- Houses the controller of a hand exoskeleton, and carries the helper's stop button.
- Datum: front lower left corner; x right, y backward, z up. The front bears on the back of the palm assembly.
- M4 threads in the palm at (x, z) = (7, 63) and (7, 76).
- Room: a gear case ends at x = −0.3; the post clamp, 31 mm radius about x = 66, y = 32, stands on the right.
- A tie plate lies on the top at z = 108, with an M3 screw at x = 4, y = 30.
- Board: 72 x 74 x 1.6 mm, upright, its parts toward −x. It must be plugged in while it stands outside the case.
- Finished leads with plugs enter from the left at three places, below z = 40, in grommets for a 7 mm hole and a 2.4 mm wall.
- Stop button: 16 mm barrel, its nut 18 mm across flats, pressed downward with up to 100 N.
- Ten a year, dry room.

Gear case and post clamp leave 35 mm, so the box is 33.5 mm wide, 76 deep and 108 high. I leave the back open: the board stands out while it is plugged, then slides home in two guides.

Finished leads can't be threaded through closed holes. The left wall therefore has a notch open to the back, with three half-round seats at y = 64 that the grommets run into.

The box is printed in PETG on its front wall, open end up, so the cavity needs no roof over it in the print. That front wall is 3.6 mm thick, since it takes the M4 screws; the others are 2.4, as the grommets want.

The button stands on the roof in a 16.3 mm hole at y = 54, and the press goes down into the side walls. Its nut is trapped between the two upper lid bosses, so no spanner has to reach in. Three bosses take M3 inserts for a lid, and a fourth insert in the top takes the tie plate's screw.

The part in OpenSCAD (millimetres):

```openscad
/* Control case. Open at the back. The board is plugged while it stands out of its two guides, and slides home with its leads, whose grommets run into an open notch.
The stop button stands on the roof, to be pressed downward; its nut is trapped between the lid's two upper bosses. */

$fn = 96;
eps = 0.01;

MID_Z = 226;
PIVOT_Y = -56;
PALM_X = -79;
PALM_BACK = 21;
DRIVE_Z = 172;
CHASSIS_T = 3;
CASE_TOP = 67;
BOX_TIE = [17, 54];
BOARD_T = 1.6;
BOX_X = -66;
BOX_Z = 131;
BOX_W = 33.5;
BOX_L = 76;
BOX_WALL = 2.4;
BOX_FRONT = 3.6;
BOX_Y = PIVOT_Y + PALM_BACK + CHASSIS_T;
BOX_H = DRIVE_Z + CASE_TOP - BOX_Z;
BOARD_H = 74;
BOARD_X = 28;
BOARD_Z = 4;
GUIDE_LIP = 2;
BUTTON_Y = 54;
BUTTON_HOLE = 16;
GROMMET_HOLE = 7;
LID_SCREWS = [[4, 4.5], [4, BOX_H - 4.5], [BOX_W - 4, BOX_H - 4.5]];
LID_BOSS = [7, 8];
ENTRY_Y = 64;
ENTRIES = [14, 24.5, 35];  // supply, motor, sensor: where the leads enter, below the gear case
BOX_SCREWS = [[20, -32], [20, -19]];
SCREW_HOLE = 4.5;

slot = [BOARD_X - BOARD_T - 0.15, BOARD_X + 0.15];

module block(x0, x1, y0, y1, z0, z1) {
    translate([x0, y0, z0]) cube([x1 - x0, y1 - y0, z1 - z0]);
}

module rounded_rectangle(size, r, center = false) {
    offset(r) offset(delta = -r) square(size, center = center);
}

// Extrudes an XZ profile from y0 to y1.
module extrude_y(y0, y1) {
    translate([0, y1, 0]) rotate([90, 0, 0]) linear_extrude(y1 - y0) children();
}

module rod_y(d, x, z, y0, y1) {
    translate([x, y0, z]) rotate([-90, 0, 0]) cylinder(d = d, h = y1 - y0);
}

// The notch in the case's left wall that the grommets run into; start is the y of their centres.
module entry_notch(start) {
    low = min(ENTRIES) - GROMMET_HOLE / 2 - 2;
    high = max(ENTRIES) + GROMMET_HOLE / 2 + 2;
    block(-eps, BOX_WALL + eps, start, start + BOX_L - ENTRY_Y + eps, low, high);
}

module shell() {
    difference() {
        extrude_y(0, BOX_L) rounded_rectangle([BOX_W, BOX_H], 3);
        extrude_y(BOX_FRONT, BOX_L + 1) difference() {
            translate([BOX_WALL, BOX_WALL])
                square([BOX_W - 2 * BOX_WALL, BOX_H - 2 * BOX_WALL]);
            for (p = LID_SCREWS)
                translate(p) rounded_rectangle(LID_BOSS, 2, center = true);
        }
    }
}

module guides() {
    for (z = [[1, BOARD_Z + GUIDE_LIP],
              [BOARD_Z + BOARD_H - GUIDE_LIP, BOARD_Z + BOARD_H + 2]])
        block(slot[0] - 2, BOX_W - 1, 1, BOX_L, z[0], z[1]);
}

difference() {
    union() {
        shell();
        guides();
    }
    block(slot[0], slot[1], BOX_FRONT, BOX_L + eps, BOARD_Z - 0.05, BOARD_Z + BOARD_H + 0.25);
    for (p = LID_SCREWS)
        rod_y(4, p[0], p[1], BOX_L - 9, BOX_L + eps);
    translate([PALM_X + BOX_TIE[0] - BOX_X, PIVOT_Y + BOX_TIE[1] - BOX_Y, BOX_H - 6.5])
        cylinder(d = 4, h = 6.5 + eps);
    for (p = BOX_SCREWS)
        rod_y(SCREW_HOLE, PALM_X + p[0] - BOX_X, MID_Z + p[1] - BOX_Z, -eps, BOX_FRONT + eps);
    entry_notch(ENTRY_Y);
    for (z = ENTRIES)
        translate([-eps, ENTRY_Y, z]) rotate([0, 90, 0])
            cylinder(d = GROMMET_HOLE, h = BOX_WALL + 2 * eps);
    translate([BOX_W / 2, BUTTON_Y, BOX_H - BOX_WALL - eps])
        cylinder(d = BUTTON_HOLE + 0.3, h = BOX_WALL + 2 * eps);
}
```
